The upper cover of a hospital delivery robot's control tower carries its touchscreen and two buttons. Positions are from the floor point under the centre of the flat bulkhead behind it.

- Meet a cabinet 600 mm wide at the bulkhead and a roof 1,090 mm high; reach at most 290 mm forward.
- The top slopes down 8° toward the front. Two ribs support it, 16 and 104 mm down the slope.
- Screen glass 296 x 138 mm, centred 176 mm down the slope; its case behind is 280 x 122 mm.
- Two button cups, barrel 60 mm and flange 72 mm, 202 mm either side of centre and 152 mm down the slope.
- A removable front panel ends 947 mm high and 188 mm forward.
- A cover below has a slanting top edge, from 208 mm high at the bulkhead to 354 mm high at 111 mm forward. Above it, on the same slope, lies an open scanner recess, up to 405 mm high.
- Four blocks glued inside its flanks, 470 and 930 mm high, take M5 screws through the bulkhead from behind.
- People lean on it with 200 N; it is wiped with disinfectant.
- 300 a year.

Deck, brow and both flanks are one piece, so the surface that gets wiped has no joints of its own. At 300 a year a forming tool is affordable and an injection mould this large is not, so it is vacuum-formed ABS, 3 mm thick.

The sheet is drawn fore and aft. The flanks therefore close in by 3° toward the front. The face is bowed to a radius of 1,100 mm, with 70 mm corners and 28 mm shoulders that the sheet can follow.

A router then cuts the openings. The screen's is 282 x 124 mm: 1 mm clear of the case all round, with a 7 mm ledge under the glass. The button holes are 60.4 mm, and the cups' flanges hide their edges. The front is cut away below 950 mm and ahead of 185 mm, which leaves a 3 mm gap round the panel. The lower edge follows the slanting cover, 2 mm higher, and then the recess. The two ribs, not the sheet alone, have to carry a lean.

The part in build123d (millimetres):

```python
"""Tower shell."""

import math
from build123d import *

HALF = 300
TOP = 1090
FRONT = -284
SKIRT = 185
WALL = 3
DRAFT = 3  # on the sides of the formed covers
FACE_R = 1100
CORNER_R = 70
SHOULDER_R = 28
DECK_SLOPE = 8
PANEL_Y = -185
PANEL_LOW = 405
PANEL_HIGH = 950
SEAM_LOW, SEAM_Y = 210, -148  # the slanted seam between the shell and the cover below it
SCREEN, SCREEN_Y, SCREEN_LAP = (296, 138), -176, 7
CUP_X = 202
CUP_Y = -152
CUP_SEAT = 60
SIDES = (1, -1)
Z = Vector(0, 0, 1)
UNDER = (Align.CENTER, Align.CENTER, Align.MAX)
CUT = Mode.SUBTRACT


def tan(degrees):
    return math.tan(math.radians(degrees))


def each(frames, places):
    return [frame * place for frame in frames for place in places]


def lifted(places, z):
    return each(places, [Pos(0, 0, z)])


def holes(places, d, depth, above=0):
    """Holes that go in at each place, against its z."""
    with Locations(*lifted(places, above)):
        Cylinder(d / 2, depth + above, align=UNDER, mode=CUT)


def block(x, y, z, mode=Mode.ADD):
    """A box between pairs of limits."""
    with Locations(tuple(sum(v) / 2 for v in (x, y, z))):
        Box(*(abs(b - a) for a, b in (x, y, z)), mode=mode)


def outline(*corners):
    """A face through corners (u, v) or (u, v, radius)."""
    turn = sum(a[0] * b[1] - b[0] * a[1] for a, b in zip(corners, corners[1:] + corners[:1]))
    with BuildSketch(mode=Mode.PRIVATE) as s:
        Polygon(*[c[:2] for c in corners[::1 if turn > 0 else -1]], align=None)
        for u, v, r in (c for c in corners if len(c) > 2):
            fillet(s.vertices().sort_by_distance((u, v, 0))[0], r)
    return s.sketch


def bowed(half, front, back, face_r, corner_r, inset=0, draft=0, back_r=0):
    """The plan of a cover: a bowed face between two round corners."""
    with BuildSketch(mode=Mode.PRIVATE) as s:
        Polygon(*[(k * (half - inset + y * tan(draft)), y) for k, y in ((1, front - 10), (1, back - inset), (-1, back - inset), (-1, front - 10))], align=None)
        with Locations(Location((0, front + face_r), 90)):
            Circle(face_r - inset, mode=Mode.INTERSECT)
        fillet(s.vertices().group_by(Axis.Y)[0], corner_r - inset)
        if back_r:
            fillet(s.vertices().group_by(Axis.Y)[-1], back_r - inset)
    return s.sketch


def trim_plane(y):
    """The plane in which the tower's left side is trimmed while it lies on its right; its axes are y and z, true at y."""
    return Plane(Pos(HALF + y * tan(DRAFT), y, 0) * Rot(0, 0, DRAFT) * Pos(0, -y, 0) * Plane.YZ.location)


def seam_z(y):
    return SEAM_LOW + (PANEL_LOW - SEAM_LOW) * y / SEAM_Y


DECK = Pos(0, 0, TOP) * Rot(DECK_SLOPE, 0, 0)
SCREEN_SEAT = DECK * Pos(0, SCREEN_Y)
CUPS = [DECK * Pos(s * CUP_X, CUP_Y) for s in SIDES]


def tower_body(front, top, edge_r, inset=0, low=SKIRT, back=0):
    """The tower's form up to the plane top."""
    with BuildPart(mode=Mode.PRIVATE) as p:
        extrude(Pos(0, 0, low) * bowed(HALF, front, 100, FACE_R, CORNER_R, inset, DRAFT), TOP, dir=Z)
        split(bisect_by=Plane(top).offset(-inset), keep=Keep.BOTTOM)
        fillet(p.faces().sort_by(Axis.Z)[-1].edges().sort_by(Axis.Y)[:-1], edge_r - inset)
        split(bisect_by=Plane.XZ.offset(-back), keep=Keep.TOP)
    return p.part


SHELL_EDGE = [(20, seam_z(20)), (SEAM_Y, PANEL_LOW, 6), (PANEL_Y, PANEL_LOW), (PANEL_Y, PANEL_HIGH, 6), (PANEL_Y - 20, PANEL_HIGH)]

with BuildPart() as p:
    add(tower_body(FRONT, DECK, SHOULDER_R))
    add(tower_body(FRONT, DECK, SHOULDER_R, WALL, SKIRT - 10, 10), mode=CUT)
    notch = extrude(trim_plane(PANEL_Y) * outline(*SHELL_EDGE, (PANEL_Y - 20, 0), (20, 0)), 30, both=True, mode=CUT)
    mirror(notch, Plane.YZ, mode=CUT)
    block((-HALF, HALF), (FRONT - 10, PANEL_Y - 12), (0, PANEL_HIGH), CUT)
    with BuildSketch(SCREEN_SEAT):
        RectangleRounded(SCREEN[0] - 2 * SCREEN_LAP, SCREEN[1] - 2 * SCREEN_LAP, 6)
    extrude(amount=5, both=True, mode=CUT)
    holes(CUPS, CUP_SEAT + 0.4, 5, 1)

result = p.part
```
